Compressed air at 6 bar, 420 NL/min, reaches a robot gripper through an 8 mm tube with a G1/8 fitting, which must point to the right, and has to be turned down into the gripper's flat top. With the middle of the part's footprint as datum, the top has an 8 mm air hole at (11, 0) inside a 10 × 2 mm O-ring in a 14 mm recess, M3 threads at (±25, ±15), and 3 mm dowels standing 3 mm proud at (±18, −14). Nothing may rise more than 25 mm above that top, and 100 are needed a year.

This is an elbow for air with a flat seat, so I mill it from 6061-T6, 58 × 38 × 18 mm, and anodise it.

The G1/8 thread runs in from the right face at half height, which leaves about 4 mm of metal above and below it. Its 8.8 mm core goes 22 mm deep and meets an 8 mm hole that rises from the underside at x = 11. The thread starts at the flat face, on which the fitting seals.

Air can lift the block with at most the recess area times the pressure: 154 mm² × 0.6 = 92 N. It acts at x = 11, nearer the right-hand pair of the four M3 screws, so each of that pair takes 92 × 36/50 / 2 = 33 N and each of the left-hand pair 13 N. All four heads sit in 3.5 mm counterbores. The dowel holes are 3.15 mm wide and 4 mm deep, so the pins don't bottom. Both lie on the front side, so the block can't be fitted back to front.

CAD program (CadQuery, mm):

```python
"""Inlet block."""

import math
import cadquery as cq

G1_8_D, G1_8_DRILL = 9.728, 8.8  # ISO 228 G1/8
M3_CLEAR = 3.4
EDGE = 0.4  # broken edges and lead-ins
THREAD_MOUTH = 0.2  # a port's chamfer runs out this far beyond its thread
CORNER_R = 1  # upright corners are broken too, so that they don't cut
LENGTH = 400
DRILL_POINT = 118
DOWEL_PLAY = 0.15
SMALL_DOWEL_D = 3
GALLERY_AT = 33
GALLERY_X = LENGTH / 2 - GALLERY_AT
BLOCK_AT = (156, 94)
BLOCK_L, BLOCK_W, BLOCK_H = 58, 38, 18
BLOCK_SCREW_INSET, COUNTERBORE_D, COUNTERBORE_DEPTH = 4, 6, 3.5
BLOCK_SCREWS = [(sx * (BLOCK_L / 2 - BLOCK_SCREW_INSET), sy * (BLOCK_W / 2 - BLOCK_SCREW_INSET))
                for sx, sy in ((-1, -1), (1, -1), (1, 1), (-1, 1))]
BLOCK_DOWEL_SPAN, BLOCK_DOWEL_Y, BLOCK_DOWEL_DEPTH = 36, -14, 4  # both at the front, so that the block fits one way only
BLOCK_DOWELS = [(side * BLOCK_DOWEL_SPAN / 2, BLOCK_DOWEL_Y) for side in (-1, 1)]
INLET_Z, INLET_TAP_DEPTH, INLET_DRILL_DEPTH = BLOCK_H / 2, 12, 22  # ISO 1179-1 G1/8 on the right face, for a fitting with 8 mm tube
FEED = (GALLERY_X, BLOCK_AT[1])
FEED_D = 8


def point_length(d):
    return d / 2 / math.tan(math.radians(DRILL_POINT / 2))


def inlet_bore(d, depth):
    """A flat-bottomed bore from the right face."""
    face = cq.Plane(origin=(BLOCK_L / 2, 0, INLET_Z), xDir=(0, 0, 1), normal=(1, 0, 0))
    return cq.Workplane(face).circle(d / 2).extrude(-depth)


block = (
    cq.Workplane("XY")
    .rect(BLOCK_L, BLOCK_W)
    .extrude(BLOCK_H)
    .edges("|Z")
    .fillet(CORNER_R)
    .faces(">Z")
    .edges()
    .chamfer(EDGE / 2)
    .faces(">Z")
    .workplane(origin=(0, 0, BLOCK_H))
    .pushPoints(BLOCK_SCREWS)
    .cboreHole(M3_CLEAR, COUNTERBORE_D, COUNTERBORE_DEPTH)
)

# Dowel holes and the air's way
dowel_r = (SMALL_DOWEL_D + DOWEL_PLAY) / 2
block = block.cut(
    cq.Workplane("XY").pushPoints(BLOCK_DOWELS).circle(dowel_r).extrude(BLOCK_DOWEL_DEPTH)
)
block = (
    block.faces("<Z")
    .edges("%CIRCLE")
    .filter(lambda e: abs(e.radius() - dowel_r) < 0.01)
    .chamfer(EDGE)
)
block = block.cut(
    cq.Workplane("XY").center(FEED[0] - BLOCK_AT[0], 0).circle(FEED_D / 2).extrude(INLET_Z)
)

block = block.cut(inlet_bore(G1_8_D, INLET_TAP_DEPTH))
block = block.faces(">X").edges("%CIRCLE").chamfer(THREAD_MOUTH)
block = block.cut(inlet_bore(G1_8_DRILL, INLET_DRILL_DEPTH))

# The inlet ends in the drill's point
tip = point_length(G1_8_DRILL)
drill_point = cq.Solid.makeCone(
    0,
    G1_8_DRILL / 2,
    tip,
    pnt=cq.Vector(BLOCK_L / 2 - INLET_DRILL_DEPTH - tip, 0, INLET_Z),
    dir=cq.Vector(1, 0, 0),
)
result = block.cut(cq.Workplane(obj=drill_point))
```
